- Forms the back and both sides of a small marshalling box on the end wall of an oil-filled furnace transformer. Alarm and trip cables end in it.
- Datum: the middle of the back's outer face.
- Behind it: a steel pad 132 mm wide and 190 mm high, centred on the datum and standing 18 mm off the tank wall.
- Above and below: plates of 220 × 85 mm, 4.76 mm thick, with outer faces 120 mm from the datum.
- In front: a frame 220 mm wide and 240 mm high, whose rear face is 85 mm out.
- Inside: a level DIN rail 168 mm long, 30 mm above the datum. Its slots are 15 × 5.3 mm at 25 mm pitch, one of them in the middle. It carries three terminal blocks of 60 g.
- The tank behind reaches 85 °C; transport jolts reach 0.8 g.
- 60 a year.

Back and sides are one strip of 2.66 mm mild steel, laser-cut and folded twice on the brake. Two bends replace two corner welds, and 60 a year need no press tool. Mild steel also welds directly to the pad, the end plates and the frame.

The body is 240 − 2 × 4.76 = 230.5 mm high, so it stands between the top and bottom plates. It is 220 mm wide outside, flush with them, and both sides end square at 85 mm to meet the frame.

Two M5 threads in the back hold the rail. They are 148 mm apart, which puts them in the rail's outermost slots. It also puts them 74 mm from the middle, while the pad ends at 66 mm, so the screws can come through the back without touching the pad. The plate gives 2.66/0.8 = 3.3 turns of thread, enough for a rail with 180 g of terminals.

The model, in OpenSCAD:

```openscad
// Box body. Back and both sides; the back lies on z = 0.

$fn = 96;

T3 = 2.66;
T5 = 4.76;
STAND_OFF_R = 3;
BOX_W = 220;
BOX_H = 240;
BOX_D = 85;
DIN_UP = 30;
DIN_SCREW_X = 74;

DIN_HOLES = [[-DIN_SCREW_X, DIN_UP], [DIN_SCREW_X, DIN_UP]];

eps = 0.01;

// A rectangle standing on y = 0, centred on x = 0, with rounded corners.
module rounded(w, h, r) {
    offset(r = r) offset(delta = -r)
        translate([-w / 2, 0]) square([w, h]);
}

// The section of a strip of thickness t, bent to inside radius r into a U.
module channel(w, h, t, r) {
    intersection() {
        difference() {
            rounded(w, 2 * h, r + t);
            translate([0, t]) rounded(w - 2 * t, 2 * h, r);
        }
        translate([-w / 2 - 1, -1]) square([w + 2, h + 1]);
    }
}

// Holes of diameter d through a sheet that lies on z = 0.
module drill(places, d, depth) {
    for (p = places)
        translate([p[0], p[1], -eps]) cylinder(d = d, h = depth + 2 * eps);
}

difference() {
    rotate([90, 0, 0])
        linear_extrude(height = BOX_H - 2 * T5, center = true)
            channel(BOX_W, BOX_D, T3, STAND_OFF_R);
    drill(DIN_HOLES, 5, T3);
}
```
